The cage carries the induced current in the rotor of a four-pole motor: 750 W at 1,380 rpm, against a field at 1,500. It must also stir the enclosed air, which takes heat from the rotor to the casing.

The steel core is 80 long, with 22 closed slots of 50 mm² each, between radii 22.75 and 36.5, skewed by 15°. Join all the slots electrically at both ends.

Distances count outward from each end of the core. The finished rotor must pass through a 75 bore. At the fan end the shaft has a collar 30 in diameter and 4 long, and a bearing hub begins at 16. At the drive end, four M4 bolts with heads 7 across flats go in from the side, 90° apart, to radius 29; their heads come as close as 7.7 on the way in. The bolts then move outward into the bearing cap, and once tight their heads begin at 18.

We make 3,000 a year and have no high-pressure die-casting machine.

Without a high-pressure machine, I pour the cage in a gravity die round the stacked core, so bars and rings become one piece with no joints. That needs an alloy that feeds well. A356 does, but it conducts worse than pure aluminium. At 8% slip the cage loses 750 × 0.08/0.92 = 65 W.

The bars fill the 22 slots. A ring carries 1/(2 sin(360°/22)) = 1.8 times the current of a bar; its section is 129 mm², 2.6 times a bar's. It is 73.6 outside, which clears the 75 bore by 0.7 all round, and 36 inside, which clears the collar by 3.

Each ring is 7 thick, 0.7 short of the bolt heads. On each, twelve drafted blades, 6 high, stir the air. At radius 29 they leave gaps of 2 × 29 × sin 15° − 3.6 = 11.4 for the 7 mm heads. Their tips stay 3 from the bearing hub and, at 13, turn 5 clear of the tightened bolt heads.

Gravity pouring may leave voids in the bars, so the first castings must be sectioned.

The part in CadQuery (millimetres):

```python
"""Cage."""

from math import radians, tan
import cadquery as cq

MOULD_DRAFT = 0.6
CORE_L = 80
SLOTS = 24
BARS = 22
BAR_R = (24, 34)
BAR_D = (2.5, 5)
SKEW = 360 / SLOTS
RING_R, RING_T, STIRRERS, STIRRER = (18, 36.8), 7, 12, (11, 3.6, 6)
GATE_FLAT = 36.5  # where the gate is cut off the end ring


def turned(points):
    """A solid of revolution about z through (r, z) points."""
    return cq.Workplane("XZ").polyline(points).close().revolve(360, (0, 0, 0), (0, 1, 0))


def rotor_bars():
    """The pear-shaped bars, skewed by one stator slot."""
    (r0, r1), (w0, w1) = BAR_R, (d / 2 for d in BAR_D)
    bar = (
        cq.Workplane("XY")
        .moveTo(r1, -w1)
        .threePointArc((r1 + w1, 0), (r1, w1))
        .lineTo(r0, w0)
        .threePointArc((r0 - w0, 0), (r0, -w0))
        .close()
        .twistExtrude(CORE_L, SKEW)
    )
    return [bar.rotate((0, 0, 0), (0, 0, 1), 360 * k / BARS) for k in range(BARS)]


def end_ring():
    end = turned([(RING_R[0], 0), (RING_R[1], 0), (RING_R[1] - 0.1, RING_T), (RING_R[0] + 0.5, RING_T)])
    section = cq.Sketch().rect(*STIRRER[:2]).vertices().fillet(1)
    stirrer = (
        cq.Workplane("XY", origin=(sum(RING_R) / 2, 0, RING_T))
        .placeSketch(section)
        .extrude(STIRRER[2], taper=3)
    )
    for k in range(STIRRERS):
        end = end.union(stirrer.rotate((0, 0, 0), (0, 0, 1), 360 * k / STIRRERS))
    gate = cq.Plane(origin=(GATE_FLAT, 0, 0), xDir=(0, 1, 0), normal=(1, 0, tan(radians(MOULD_DRAFT))))
    return end.cut(cq.Workplane(gate).rect(100, 100).extrude(10))


ring = end_ring()
cage = ring.translate((0, 0, CORE_L))
for bar in rotor_bars():
    cage = cage.union(bar)
cage = cage.union(ring.rotate((0, 0, 0), (1, 0, 0), 180))

result = cage
```
